Under the pivot of a sextant's frame, one piece has to clamp the pivot's socket against the plate, shield the pivot's end from spray and serve as a foot on the table, 49 mm below the plate's underside. Measured down from that underside, the socket carries an M14 x 1 external thread from 1.7 to 16.2 mm. A wave spring 12.6 mm across, a turning washer 12 mm across and a screw head follow, down to 21.9 mm. The socket's flange bears on the plate's upper face, and the plate's hole is 15 mm. A knock of 50 N may hit the foot sideways. The yearly need is 300.

Clamp, cap and foot can be one turned piece, so I make it from brass bar, cup first, and paint it.

The cup is threaded M14 x 1 for 18 mm, longer than the socket's thread, so its rim pulls up on the plate before the thread runs out. The rim bears outside the 15 mm hole on a ring 1.5 mm wide. A 13 mm bore, 23 mm deep, clears the wave spring by 0.2 mm all round, the turning washer by 0.5 mm and the screw head by 1.1 mm.

The outside is 19 mm, which leaves 2.5 mm of wall over the thread. It keeps that size to 28 mm, past the drill's point, then narrows to 10 mm at 34 mm and tapers on to a 3 mm tip. The sideways knock causes about 10 MPa in the slender part.

The part in OpenSCAD (millimetres):

```openscad
// Pivot cover. It clamps the socket to the frame, and is the third leg.

$fn = 96;
eps = 0.01;

FACE = 52;  // the frame's face above the table
FRAME_T = 3;
SOCKET_THREAD = [14, 1];
// diameters: the leg, its tip halfway along the bevel, the cup
LEG_D = 10;
LEG_TIP = 4;
COVER_D = 19;

LEG_L = FACE - FRAME_T;
COVER = [
    [COVER_D - 1, 0],
    [COVER_D, -0.5],
    [COVER_D, -28],
    [LEG_D, -34],
    [LEG_TIP + 1, 1 - LEG_L],
    [LEG_TIP - 1, -LEG_L],
];
COVER_BORE = [SOCKET_THREAD[0] - SOCKET_THREAD[1], 23];
COVER_THREAD_L = 18;

// A turned piece from the [diameter, z] corners of its half section.
module turned(outline) {
    rotate_extrude()
        polygon([for (p = outline) [p[0] / 2, p[1]]]);
}

// A blind hole down from the origin; it ends in the drill's point.
module drill(d, depth) {
    tip = depth + d / 2 / tan(59);
    turned([[0, eps], [d, eps], [d, -depth], [0, -tip]]);
}

module cover() {
    difference() {
        turned(concat([[0, 0]], COVER, [[0, -LEG_L]]));
        drill(COVER_BORE[0], COVER_BORE[1]);
        translate([0, 0, -COVER_THREAD_L])
            cylinder(d = SOCKET_THREAD[0], h = COVER_THREAD_L + eps);
    }
}

cover();
```
